Drawer tracks in a light cabinet need vertical supports on the side walls: two per wall, 240,000 a year, one part for all places. Heights are from the support's lower end, which has 665 mm of room above it.

The tracks bear on a plane 10 mm inside the wall, centred at heights 172, 450 and 593, each 41 mm tall. In the front place, the case's front sheet ends 0.5 mm behind the case's face. The tracks have tabs that hook round the support's front, so its track-bearing part starts 10.9 mm behind that face.

There the support also stops the drawers. Rubber pads, 8 mm wide and 20 mm tall, stick to its rearward side, centred 5.6 mm from the wall at heights 202, 480 and 623. Each may take 400 N towards the front. A full open drawer adds about 120 N downwards. The case is painted after welding, and the pads are stuck on after that.

The support must hold tracks 10 mm off a thin wall and offer a flat side to the pads. A hat section does both. Its 20 mm crown carries the tracks, its webs stand square to the wall, and its feet spread the load into the sheet.

The 10 mm depth comes from the tracks. Less 1.6 mm for the bend at either end, it leaves the web 6.8 mm flat, so an 8 mm pad hangs 1.2 mm over the crown's bend. At the pad's edge the steel falls away by 0.5 mm. The pad can bear that: 400 N on the flat 6.8 x 20 mm is 2.9 N/mm², which squeezes rubber 8 mm thick by well over 0.5 mm, and 85% of its back still sticks. Each foot is 10 mm wide. In the front place it ends 0.4 mm short of the case's front sheet, so the spot welds take the load of a drawer hitting its stop. At about 1 kN each in 0.5 mm sheet, they can; should they give, the foot comes up against that sheet.

I choose 0.8 mm DC01, roll formed and cut to length, which suits 240,000 a year of one plain section. There are no holes, because everything is spot welded or stuck on. The same piece therefore fits front, rear, left and right. The highest pad ends at 633 mm, so the length is 640.

CAD program (FreeCAD, mm):

```python
"""Upright, lying along x: its lower end is at x = 0, its crown on z = 0 and the wall at z = 10."""

import FreeCAD as App
import Part
from FreeCAD import Vector

WIDTH = 362
T = 0.5  # sheet of case and drawers
CASE_X = WIDTH / 2 - T
WALL_X = CASE_X - T
UPRIGHT_T, UPRIGHT_H, UPRIGHT_FOOT, CROWN_X, CROWN_W = 0.8, 640, 10, 170, 20


def hat(width, height, flange, t):
    """Outside line of a hat section whose crown lies on 0 and whose flanges bear on a face at its height."""
    w, h = width / 2, height - t
    return [(-w - flange, h), (-w, h), (-w, 0), (w, 0), (w, h), (w + flange, h)]


height = WALL_X - CROWN_X
UPRIGHT = hat(CROWN_W, height, UPRIGHT_FOOT, UPRIGHT_T)
line = UPRIGHT
t = UPRIGHT_T
length = UPRIGHT_H

# The other side of the sheet, from the right flange back to the left one
w = CROWN_W / 2
back = [
    (w + UPRIGHT_FOOT, height),
    (w - t, height),
    (w - t, t),
    (-w + t, t),
    (-w + t, height),
    (-w - UPRIGHT_FOOT, height),
]

points = [Vector(0, y, z) for y, z in line + back]
section = Part.Face(Part.makePolygon(points + points[:1]))
rail = section.extrude(Vector(length, 0, 0))


def bend_edges(shape):
    """Edges that run the whole length of the rail, without those at the flange tips."""
    return [
        e
        for e in shape.Edges
        if abs(e.Length - length) < 1e-6 and abs(e.CenterOfMass.y) < w + t
    ]


# Bends: the inside radius is one thickness, the outside radius two
inside = [e for e in bend_edges(rail) if t / 2 < e.CenterOfMass.z < height - t / 2]
rail = rail.makeFillet(t, inside)
outside = [e for e in bend_edges(rail) if not t / 2 < e.CenterOfMass.z < height - t / 2]
rail = rail.makeFillet(2 * t, outside)

result = rail
Part.show(result)
```
